Wafers of 150 mm travel as a flat stack in a plastic box. This piece covers the box floor, and the same piece covers the ceiling of the lid.

- Floor of the base: 173.4 mm square, with a 0.6 mm fillet round its edge. Ceiling of the lid: 174.5 mm square, with the same fillet.
- On the floor it carries the lowest wafer over its whole back. The stack weighs 2.8 N and is pressed down with up to 9.4 N more.
- Side linings stand on its border, from 76.2 to 86.8 mm from the centre in the base and from 84.3 to 87.3 mm in the lid, and must find it flat.
- In the lid it carries two cushions, centred 54 mm either side of the middle, that push with up to 5 N each.
- No thicker than 5.3 mm, or the side linings of base and lid, which stand on these pieces, meet when the lid shuts.
- Surface resistance 10^4 to 10^11 ohms; no loose particles; -20 to 60 °C.
- Replaceable at a bench, with nothing that needs curing.
- 20,000 a year.

One outline has to suit both shells, so the smaller floor sets it. At 172 mm square the pad has 0.7 mm a side there, which clears the 0.6 mm fillet and lets it lie flat. In the lid the gap grows to about 1.3 mm, which does no harm. The side linings reach past its edge, by 0.8 mm in the base and 1.3 mm in the lid, but still trap its border.

I choose closed-cell conductive polyethylene foam, 5 mm thick, which stays within 5.3 mm even when it is 0.2 mm over. Some conductive grades fall below 10^4 ohms, so the order must name a grade that stays above it. Under the wafer, 12.2 N over 17,670 mm2 is only 0.7 kPa, so the pad hardly sinks and the stack height stays predictable.

It is cut from tape-backed sheet with a steel-rule die, which asks for a plain outline and 0.5 mm corner radii. The tape lets it be pressed in place and peeled out later. One die makes all 20,000.

The model, in FreeCAD:

```python
"""Pad."""

import FreeCAD as App
import Part
from FreeCAD import Vector

PAD, PAD_T = 172, 5  # thickness
DIE_R = 0.5
length = PAD
width = PAD
thickness = PAD_T

blank = Part.makeBox(length, width, thickness, Vector(-length / 2, -width / 2, 0))
corners = [
    e for e in blank.Edges
    if abs(e.Vertexes[0].X - e.Vertexes[1].X) < 1e-6
    and abs(e.Vertexes[0].Y - e.Vertexes[1].Y) < 1e-6
]
result = blank.makeFillet(DIE_R, corners)
Part.show(result)
```
